- Welded behind a panelboard's front on the latch side, it stops the door, takes the latch bolts and hides the clamp screws.
- Datum: the trim's back, z = 0, with depth negative; x outward from the centre line; y from mid-height.
- Trim: 2 mm sheet, opening edge at x = 171. Door: 2 mm, flush, edge at x = 169.5.
- Clamp screws: M6, heads 6.6 mm high, at x = 150, y = ±240.5 and ±721.5. The heads must clear the shut door.
- Latch bolts: 15 mm wide, from z = −6 to −13, centred on y = 496 and −516. Their tips reach x = 120.5 and draw back to 115.5. The latch bodies end at x = 112.
- The inner safety front lies at z = −32. The clamps press the front onto it, about 100 N each.
- Length available: 1,683 mm, between the flanges of the box's end walls. 2,000 a year.

Four jobs lie side by side, so I fold them into one section of 1.5 mm steel. From outside in: a weld flange from x = 178 to 196, a gutter 7.5 mm deep, a ledge behind the door, and a wall at x = 117 to 118.5 that goes down to the safety front at z = −32.

The gutter leaves 0.9 mm between screw heads and door. The ledge lies in the trim's back plane, so a door of the trim's thickness shuts flush. Each bolt passes a slot of 19 × 9.5 mm in the wall. Its tip reaches 3.5 mm past the wall's inner face, and clears it by 1.5 mm when drawn back. The slot is wider than the bolt by 4 mm, for welding and hinge tolerances.

The section is constant over 1,660 mm and has five bends, which suits roll forming better than a brake. Holes and slots are punched in the flat coil.

CAD program (FreeCAD, mm):

```python
"""Latch rabbet, on the left seen from the front: the brief's outward x is -x here."""

import math
import FreeCAD as App
import Part
from FreeCAD import Vector

CLEAR_M6 = 6.6
BOX_D = 197
SHEET = 1.5  # 16 gauge as metric stock
FRONT_Z = 165
RABBET_IN, RABBET_STEP, RABBET_DROP, RABBET_SLOPE, RABBET_FOOT = 117, 138, 7.5, 70, FRONT_Z
RABBET_RISE = 178
RABBET_OUT = 196
RABBET_L = 1660
CLAMP_X = 150
CLAMP_PITCH = 481
LATCH_Y = 506
LATCH_H = 16
LATCH_FLOOR = 3
BOLT_Y = -10
BOLT_H = 7
BOLT_Z = LATCH_FLOOR - LATCH_H
STRIKE_W, STRIKE_H, STRIKE_GAP = 19, 9.5, 0.8


def spaced(count, pitch):
    return [(k - (count - 1) / 2) * pitch for k in range(count)]


def slope(angle):
    return math.tan(math.radians(angle))


SIDES = (-1, 1)
CLAMP_YS = spaced(4, CLAMP_PITCH)


def folded(points, t):
    """A sheet section along the corners of its middle line, bent at one thickness."""
    ways = [(b - a).normalize() for a, b in zip(points, points[1:])]
    lefts = [Vector(-way.z, 0, way.x) for way in ways]
    middle = 1.5 * t  # bend radius of the middle line
    faces, tips = [], []
    for side in SIDES:
        edges = []
        first = at = points[0] + lefts[0] * (side * t / 2)
        for k in range(1, len(ways)):
            corner = points[k]
            setback = middle * math.tan(ways[k - 1].getAngle(ways[k]) / 2)
            turn = math.copysign(1, ways[k].dot(lefts[k - 1]))  # 1 to the left, -1 to the right
            start = corner - ways[k - 1] * setback
            end = corner + ways[k] * setback
            centre = start + lefts[k - 1] * (turn * middle)
            half = centre + (corner - centre).normalize() * (middle - turn * side * t / 2)
            start = start + lefts[k - 1] * (side * t / 2)
            end = end + lefts[k] * (side * t / 2)
            edges.append(Part.LineSegment(at, start).toShape())
            edges.append(Part.Arc(start, half, end).toShape())
            at = end
        last = points[-1] + lefts[-1] * (side * t / 2)
        edges.append(Part.LineSegment(at, last).toShape())
        faces.append(edges)
        tips.append((first, last))
    head, foot = [Part.LineSegment(a, b).toShape() for a, b in zip(*tips)]
    return Part.Face(Part.Wire(faces[0] + [foot] + faces[1][::-1] + [head]))


def make_side_rabbet(side):
    """Weld flange, a gutter for the clamp screws' heads, the door's ledge, and a wall that the clamps draw down onto the dead front."""
    high, low, run, wall = -SHEET / 2, -SHEET / 2 - RABBET_DROP, RABBET_DROP / slope(RABBET_SLOPE), RABBET_IN + SHEET / 2
    line = [(RABBET_OUT, high), (RABBET_RISE, high), (RABBET_RISE - run, low), (RABBET_STEP + run, low), (RABBET_STEP, high), (wall, high), (wall, RABBET_FOOT - BOX_D)]
    section = folded([Vector(side * x, -RABBET_L / 2, z) for x, z in line], SHEET)
    rabbet = section.extrude(Vector(0, RABBET_L, 0))
    holes = [Part.makeCylinder(CLEAR_M6 / 2, 2 * SHEET, Vector(side * CLAMP_X, y, low - SHEET)) for y in CLAMP_YS]
    return rabbet.cut(holes)


rabbet = make_side_rabbet(-1)
strikes = [
    Part.makeBox(
        4 * SHEET,
        STRIKE_W,
        STRIKE_H,
        Vector(-RABBET_IN - 2 * SHEET, s * LATCH_Y + BOLT_Y - STRIKE_W / 2, BOLT_Z + BOLT_H + STRIKE_GAP - STRIKE_H),
    )
    for s in SIDES
]

result = rabbet.cut(strikes)
Part.show(result)
```
